Each cutting head has two rotary joints for water at 414 MPa, and each needs a hollow rotating spindle: 400 a year. z = 0 is the fixed body's open end, with the body above.

- Seal for a 4.5 mm shaft, z = 18.5 to 21.5, on a backup ring with a 4.56 mm bore, z = 17.5 to 18.5. The body's bore ends at z = 22.6.
- Bronze bush, 7 mm bore, z = 4 to 14, in a retainer whose face is at z = 2. Below that face the body's bore is 18 mm. An O-ring 7 x 1.5 seals on the shaft at z = 3.25. Above the bush the retainer's hole is 7.5 mm up to z = 15.5, then narrows to 4.8 mm at z = 17.5.
- Thrust bearing 10 x 24 x 4 mm, z = -6.5 to -2.5, taking the water's thrust on the 4.5 mm shaft: 6.6 kN. Dynamic rating 9.2 kN.
- Nut with a 10.4 mm hole down to z = -10, and an O-ring 10 x 1.5 at z = -8.25.
- Coupling with its face at z = -24: the spindle ends there as a 1/4 inch high-pressure tube, 6.35 mm, coned, 1/4-28 UNF left hand, 12.7 mm deep.
- Up to 4 N m of drag at 60 rpm.
- Water passage at least 2 mm.

The stem is the hard part. With a 2 mm bore in 4.5 mm, 414 MPa gives 618 MPa of hoop stress at the bore, with -414 both radially and along the axis. Drag adds 103 MPa of shear. A long tube would so see about 1050 MPa. A thicker stem would raise the thrust and shorten the bearing's life.

I therefore keep the stem short. It swells to the 6.97 mm journal over a cone, which a 1.5 mm radius blends into the stem. The blend starts 0.9 mm behind the seal, less than one wall thickness, and the thicker metal supports the stem there. I estimate 890 MPa there, to be tested, as is its fatigue life. 17-4PH, turned, then aged to a 1170 MPa yield and ground, gives a factor of 1.3.

A 23.5 mm flange passes the thrust to the bearing, and a 16.5 mm hub behind it keeps it flat. A 9.97 mm shaft below centres the bearing and runs in the O-ring. The lower end is an ordinary coned tube end, so a standard coupling fits.

The model, in FreeCAD:

```python
"""Swivel spindle. Water and seal press the stem from outside, and it swells to the journal one wall thickness behind them, which holds it together there.
So its bore sees 890 MPa at full pressure and drag, where a long tube of the stem's section would see 1050."""

import FreeCAD as App
import Part
from FreeCAD import Vector
from math import radians, tan

PLAY = 0.03
LEAD_IN = 0.5
TUBE_D = 6.35
TUBE_TIP = 3.2
ENGAGE = 12.7
SEAT_SLOPE = tan(radians(30))
CONE_L = (TUBE_D - TUBE_TIP) / 2 / SEAT_SLOPE  # drawn with its seat's 60 degrees; the cone itself is cut at 59
NUT_FLOOR = 6.5
NUT_DOWN = 10
COUPLING_DOWN = 24
THRUST = (10, 24, 4)
STEM_D = 4.5
STEM_BORE = 2
STEM_L = 22.2
STEM_BLEND = 1.5
STEM_LEAD = 0.15
JOURNAL_D, RACE_D, DISC_D, DISC_LOW, DISC_HIGH = 7 - PLAY, THRUST[0] - PLAY, 23.5, THRUST[2] - NUT_FLOOR, -0.3
DISC_HUB_D, DISC_HUB_HIGH = 16.5, 1.5  # the hub keeps the disc flat
RETAINER_Z = 2
RETAINER_L = 15.5
JOURNAL_RECESS = (9.4, 2)
BUSH_L = 10
BUSH_Z, BACKUP_Z = RETAINER_Z + JOURNAL_RECESS[1], RETAINER_Z + RETAINER_L
GALLERY_Z = BUSH_Z + BUSH_L
STEM_ROOT = (GALLERY_Z + 1, BACKUP_Z - 0.3)


def profile(*points):
    """A section in the XZ plane; for a turned piece, (radius, height) points."""
    corners = [Vector(x, 0, z) for x, z in points]
    return Part.Face(Part.makePolygon(corners + corners[:1]))


tip, r, race, journal, stem, hub = -COUPLING_DOWN - ENGAGE, TUBE_D / 2, RACE_D / 2, JOURNAL_D / 2, STEM_D / 2, DISC_HUB_D / 2
section = profile((STEM_BORE / 2, tip), (TUBE_TIP / 2, tip), (r, tip + CONE_L), (r, -NUT_DOWN - LEAD_IN), (race - LEAD_IN, -NUT_DOWN - LEAD_IN),
                  (race, 1 - NUT_DOWN), (race, DISC_LOW), (DISC_D / 2, DISC_LOW), (DISC_D / 2, DISC_HIGH), (hub, DISC_HIGH),
                  (hub, DISC_HUB_HIGH - LEAD_IN), (hub - LEAD_IN, DISC_HUB_HIGH), (journal, DISC_HUB_HIGH), (journal, STEM_ROOT[0]),
                  (stem, STEM_ROOT[1]), (stem, STEM_L - LEAD_IN), (stem - STEM_LEAD, STEM_L), (STEM_BORE / 2, STEM_L))
spindle = section.revolve(Vector(0, 0, 0), Vector(0, 0, 1), 360)

# the blend where the journal narrows to the stem
root = [e for e in spindle.Edges if abs(e.CenterOfMass.z - STEM_ROOT[1]) < 1e-4]
spindle = spindle.makeFillet(STEM_BLEND, root)

result = spindle
Part.show(result)
```
